This plate joins a boat driver's seat to a platform that slides beneath it. Sizes are from the plate's centre line, seat face and front end. 10,000 a year.

1. The seat fixes with 1/4 in screws on a 133.4 mm square.
2. The platform has a plastic glide on each edge, 190.5 mm long and 11 mm high. The glides' outer faces are 183 mm apart, and they lie 8.5 to 19.5 mm from the seat face. Travel is 130 mm.
3. Between the glides, screw heads on the platform pass 4.9 mm from the seat face, up to 34 mm either side of the centre line. On the centre line, the platform's swivel latch comes within 4.2 mm of the seat face. Over the seat's screws, the platform's underside is 11 mm from the seat face.
4. On one side, two bearing blocks sit 24 mm from the seat face. Their M6 bolts are 86.5 mm out, 12 and 344 mm from the front. The bolts' nuts, 10 mm across flats, stop the glide.
5. A lock bar swings against the same side's outer face, 96 mm out.
6. Loads are 1,500 N down and 1,100 N fore and aft through one block. It works in rain and spray.

Everything the platform touches runs straight from front to back, so one section does the work: 6063-T6 extrusion, sawn to 356 mm, drilled and slotted, then anodised against the wet.

Each side has a channel 11.5 mm high, which leaves the 11 mm glide 0.5 mm of play. Its ledge stands 8.5 mm from the seat face, while the floor between is only 3 mm thick, so the screw heads pass with 1.9 mm to spare and the latch with 4.2 − 3 = 1.2 mm. Ledge and floor are 3 mm; the side wall and lip are 4 mm. In the lip, 1,100 N on an M6 bolt gives 1,100 / (6 × 4) = 46 MPa.

The channel's wall is 5.5 mm from the bolts' centres. The nuts' corners reach 5.77 mm, but the bolts have 0.3 mm of play in their 6.6 mm holes, and a nut pushed inward by that much clears the wall and can spin. Hold each nut with a spanner while its bolt is tightened.

The seat's square pattern is cut as slots 9.5 mm wide and 14 mm long, which forgive a badly drilled seat. The platform slides over these screws and leaves 11 − 3 = 8 mm for their heads and washers, which take about 6 mm. There are further slots and holes towards the ends.

The part in FreeCAD (millimetres):

```python
"""Slide plate, upside down: z runs from the seat face toward the platform, y from the front end."""

import math

import FreeCAD as App
import Part
from FreeCAD import Vector

PLATE_W = 192
PLATE_L = 356
PLATE_T = 3
WALL_X, LIP_X, LEDGE_Z, LIP_Z, RAIL_H = 92, 81, 8.5, 20, 24
SEAT_PATTERN, SLOT_W, PLATE_HOLE = 133.4, 9.5, 7.5  # 5-1/4 in seat pattern, for 1/4 in screws
SEAT_SLOTS = [(19.5, 26), (80, 19.5), (342.5, 18)]  # y, length
SEAT_SLOTS += [(121 + i * SEAT_PATTERN, 14) for i in (0, 1)]  # the square pattern; each end of the slide's travel bares one pair
SEAT_HOLES = [(32.5, 9.5), (72, 56), (72, 105), (72, 279)]
BOLT_X, BOLT_YS, BOLT_HOLE = 86.5, (12, PLATE_L - 12), 6.6


def outline(*corners):
    """A face through corners (x, z, radius)."""
    points = [Vector(x, 0, z) for x, z, _ in corners]
    arcs = []
    for i, (_, _, radius) in enumerate(corners):
        corner = points[i]
        back = (points[i - 1] - corner).normalize()
        ahead = (points[(i + 1) % len(points)] - corner).normalize()
        half_angle = back.getAngle(ahead) / 2
        setback = radius / math.tan(half_angle)
        middle = corner + (back + ahead).normalize() * (radius / math.sin(half_angle) - radius)
        arcs.append((corner + back * setback, middle, corner + ahead * setback))
    edges = []
    for arc, following in zip(arcs, arcs[1:] + arcs[:1]):
        edges.append(Part.Arc(*arc).toShape())
        edges.append(Part.LineSegment(arc[2], following[0]).toShape())
    return Part.Face(Part.Wire(edges))


def plate_section():
    half = [(LIP_X + 1, 0, 0.5), (LIP_X + 2, LEDGE_Z - PLATE_T, 0.5), (WALL_X, LEDGE_Z - PLATE_T, 0.5), (WALL_X, 0, 0.5),
            (PLATE_W / 2, 0, 1), (PLATE_W / 2, RAIL_H, 0.5), (LIP_X, RAIL_H, 1.5), (LIP_X, LIP_Z, 1.5), (WALL_X, LIP_Z, 0.5),
            (WALL_X, LEDGE_Z, 0.5), (LIP_X - 0.5, LEDGE_Z, 1.5), (LIP_X - 1.5, PLATE_T, 1)]
    return outline(*half, *[(-x, z, r) for x, z, r in reversed(half)])


def slot(x, y, length):
    """A cutter for a slot along y, centred on (x, y)."""
    r = SLOT_W / 2
    y1, y2 = y - length / 2 + r, y + length / 2 - r
    a, b, c, d = Vector(x + r, y1, 0), Vector(x + r, y2, 0), Vector(x - r, y2, 0), Vector(x - r, y1, 0)
    wire = Part.Wire([
        Part.LineSegment(a, b).toShape(),
        Part.Arc(b, Vector(x, y2 + r, 0), c).toShape(),
        Part.LineSegment(c, d).toShape(),
        Part.Arc(d, Vector(x, y1 - r, 0), a).toShape(),
    ])
    return Part.Face(wire).extrude(Vector(0, 0, PLATE_T))


plate = plate_section().extrude(Vector(0, PLATE_L, 0))

cutters = [slot(side * SEAT_PATTERN / 2, y, length) for y, length in SEAT_SLOTS for side in (-1, 1)]

cutters += [Part.makeCylinder(PLATE_HOLE / 2, PLATE_T, Vector(side * x, y, 0)) for x, y in SEAT_HOLES for side in (-1, 1)]

cutters += [Part.makeCylinder(BOLT_HOLE / 2, RAIL_H, Vector(BOLT_X, y, LIP_Z)) for y in BOLT_YS]

result = plate.cut(cutters)
Part.show(result)
```
